The cap shuts two live rails into the contact block of a double socket and guides the plug pins to them; z runs from the wall, x and y from the middle. It lies on the block (18 x 87.6) at z = 26 under 3 mm rivets at (0, ±27.5), and meets the plugs at z = 32.5, where the cover has 10.4 holes at y = ±18 and ±37 for pins of 4.8; the rails' top edges lie at x = ±6, z = 19.2, in slots 2 wide. On top it seats two earth strips, 3.7 x 0.7, which cross at y = ±27.5 at z = 28.5 and rise at x = ±19.6 through cover slots reaching from 15.3 to 22.2, and an 8 mm earth terminal pad at the centre, z = 29.2, with an M3 square nut (5.5 x 1.8). Plugs pull on the rails with up to 54 N, and 200,000 are needed yearly.

Hot pins, live rails and an exact hole pitch point to PBT-GF30 V0, injection moulded: it is stiff, flame retardant and shrinks little.

The plate is 2.5 thick. Four collars of 9.8 rise from it and end flush with the well floor. Their 5.5 holes leave a 4.8 pin 0.35 all round, and the collar keeps it insulated down to the block.

Four feet hang into the rail slots and end 0.2 above the bars, so a withdrawn plug cannot lift the rails. They do not locate the cap: the slots open there into the wider rooms of the jaws, which leave the feet 0.5 of play across and 2.6 along. The rivets locate it, with 0.1 of play in their 3.1 holes.

Wings reach out to x = 22 under the cover's earth slots and close them from below, so that a wire poked through meets plastic. Grooves of 3.9 in the wings keep the earth strips from turning about their rivets.

At the centre, a raised seat holds the nut in a square pocket, and two cheeks keep the pad straight while the screw is tightened.

CAD program (CadQuery, mm):

```python
"""Insert cap."""

import cadquery as cq
from math import radians, tan

WIDTH = 70
DRAFT, FINE = 1.25, 0.6
PITCH = 55
SOCKETS = (-PITCH / 2, PITCH / 2)
THIN = 1.5
PLAY = 0.2
RIM_Z = 50
WELL_DEPTH = 17.5
WELL_Z = RIM_Z - WELL_DEPTH
PIN_Y = 9.5
PIN_HOLE = 5.5
COLLAR_D = 9.8
CONTACT_Z = 8
BODY_Z = 26
CAP_Z = 28.5
BODY_Y = 43.8
BODY_R = 1.5
CAP_X = 10
RAIL_ROOM = 2
RIVET_HOLE = 3.1
WING_X, WING_W, WING_Z = 22, 9.4, 30.7  # the cap's wings bear the earth arms and close the earth slots from below
PAD = 8
CHANNEL = PAD + 0.4
SCREW_ROOM = 4
SCREW_ROOM_Z = 15
NUT, NUT_T = 5.5, 1.8  # DIN 562 M3
CONTACT_T = 0.7
TAIL_W = 4.8
RISER_X = 6
BAR = (3.8, 11.2)
JAWS = tuple(y - PIN_Y for y in SOCKETS)
BOW_T = CONTACT_T
BOW_W = 3.7
LINK_Z = CAP_Z + BOW_T


def lean(height, angle=DRAFT):
    return height * tan(radians(angle))


def prism(width, length, radius, z0, z1, draft, at=(0, 0)):
    """A block with rounded corners that has its sizes at z0 and narrows toward z1; a negative draft widens it."""
    if draft < 0:
        grow = lean(abs(z1 - z0), -draft)
        return prism(width + 2 * grow, length + 2 * grow, radius and radius + grow, z1, z0, -draft, at)
    outline = cq.Sketch().rect(width, length)
    if radius:
        outline = outline.vertices().fillet(radius).reset()
    plane = cq.Plane((*at, z0), (1, 0, 0), (0, 0, z1 - z0))
    return cq.Workplane(plane).placeSketch(outline).extrude(abs(z1 - z0), taper=draft)


def peg(d, z0, z1, draft, at=(0, 0)):
    """A round boss or hole that has the diameter d at z0 and narrows toward z1."""
    high = abs(z1 - z0)
    cone = cq.Solid.makeCone(d / 2, d / 2 - lean(high, draft), high, cq.Vector(*at, z0), cq.Vector(0, 0, z1 - z0))
    return cq.Workplane(obj=cone)


def nut_pocket(top, at):
    """Room for a nut under a pad at the level top, and for the screw's tip below it."""
    pocket = prism(NUT + PLAY, NUT + PLAY, 0, top - NUT_T, top, -FINE, at)
    return pocket.union(peg(SCREW_ROOM, top, SCREW_ROOM_Z, FINE, at))


cap = prism(2 * CAP_X, 2 * BODY_Y, BODY_R, BODY_Z, CAP_Z, FINE)
for socket in SOCKETS:
    for y in (socket - PIN_Y, socket + PIN_Y):
        cap = cap.union(peg(COLLAR_D, CAP_Z, WELL_Z, FINE, (0, y)))
        cap = cap.cut(peg(PIN_HOLE, BODY_Z, WELL_Z, -FINE, (0, y)))
cap = cap.edges(">Z").chamfer(0.2)

for y in SOCKETS:  # wings, grooved for the earth arms
    wing = (
        prism(2 * WING_X, WING_W, 1, BODY_Z, WING_Z, FINE, (0, y))
        .cut(prism(2 * CAP_X + 1, WIDTH, 0, CAP_Z, WELL_Z, -FINE, (0, y)))
        .cut(prism(WIDTH, BOW_W + PLAY, 0, CAP_Z, WELL_Z, -DRAFT, (0, y)))
    )
    rivet_hole = cq.Workplane("XY", origin=(0, y, BODY_Z)).circle(RIVET_HOLE / 2).extrude(CAP_Z - BODY_Z)
    cap = cap.union(wing).cut(rivet_hole)

for side in (1, -1):  # feet that hold the rails down
    for y in JAWS:
        at = (side * (RISER_X - PLAY), side * y)
        cap = cap.union(prism(RAIL_ROOM - 2 * PLAY, TAIL_W, 0, BODY_Z, CONTACT_Z + BAR[1] + PLAY, FINE, at))

terminal = prism(PAD, CHANNEL + 2 * THIN, 0.5, CAP_Z, WELL_Z, FINE).cut(
    prism(WIDTH, CHANNEL, 0, LINK_Z, WELL_Z, -FINE)
)  # earth terminal
cap = cap.union(terminal).cut(nut_pocket(LINK_Z, (0, 0)))

result = cap
```
